A short cross belt throws feed to the left or the right, so it reverses many times a day. Design the shell of its end rollers; driven and idle ends are the same. That makes 120 a year.

- Belt: rubber, 550 mm wide, 3 mm thick. It must stay centred in both directions without edge guides.
- The bed that the belt slides on lies 50 mm above the rollers' axis, and the belt should run straight off it.
- Side frames: inner faces 291 mm from the roller's middle. The bearings' bolt heads stand up to 8.4 mm in from these, opposite the shell's wall.
- Two steel discs carry the shell on its shaft, centred 267 mm from the middle. They are cut to suit your bore, and stay in for good.

Torque is up to 36 N m, and the belt pulls across the roller with 1.6 kN. Wet feed gets everywhere.

The bed's height asks for a 100 mm roller. I take S235 tube of 100 × 5 mm and saw it to 554 mm, 2 mm longer than the belt at each side, which leaves 14 mm to the frames and 5.6 mm to the bolt heads.

A belt climbs toward the larger diameter whichever way it runs, so a crown suits a reversing belt better than any steering. The middle 220 mm stay cylindrical at 100 mm, and from there each end is turned down evenly to 98.8. That takes 0.6 mm off the wall and leaves 4.4 at the ends. The chuck's jaws cover one end of the tube, so each end is turned in its own chucking.

The bore stays as it comes, 90 mm right through, and the discs are welded into it. The load is small for such a tube; the wall is there to take the turning and the welds. It is zinc-plated after welding. The discs close the shell, so their welds must run all round and be tight, or acid from the plating bath and later wet feed stay inside. It must not be hot-dipped: a closed shell can burst in molten zinc.

The model, in build123d:

```python
"""Roller tube."""

from build123d import *

BELT_W = 550
ROLLER_D = 100
ROLLER_WALL = 5
ROLLER_LENGTH = BELT_W + 4
CROWN = 1.2
CROWN_FLAT = 220


def outline(points, radius=0):
    """A polygon, anticlockwise, with its corners rounded."""
    turn = sum(a[0] * b[1] - a[1] * b[0] for a, b in zip(points, [*points[1:], points[0]]))
    with BuildSketch() as shape:
        Polygon(*(points if turn > 0 else points[::-1]), align=None)
        if radius:
            fillet(shape.vertices(), radius)
    return shape.sketch


def turned(*contours, mode=Mode.ADD):
    """Revolves contours of (diameter, z) about z."""
    revolve(Plane.XZ * outline([(d / 2, z) for contour in contours for d, z in contour]), Axis.Z, mode=mode)


ROLLER_BORE = ROLLER_D - 2 * ROLLER_WALL
ROLLER_OUTSIDE = [(ROLLER_D - CROWN, -ROLLER_LENGTH / 2), (ROLLER_D, -CROWN_FLAT / 2), (ROLLER_D, CROWN_FLAT / 2), (ROLLER_D - CROWN, ROLLER_LENGTH / 2)]

with BuildPart() as tube:
    turned(ROLLER_OUTSIDE, [(ROLLER_BORE, ROLLER_LENGTH / 2), (ROLLER_BORE, -ROLLER_LENGTH / 2)])

result = tube.part
```
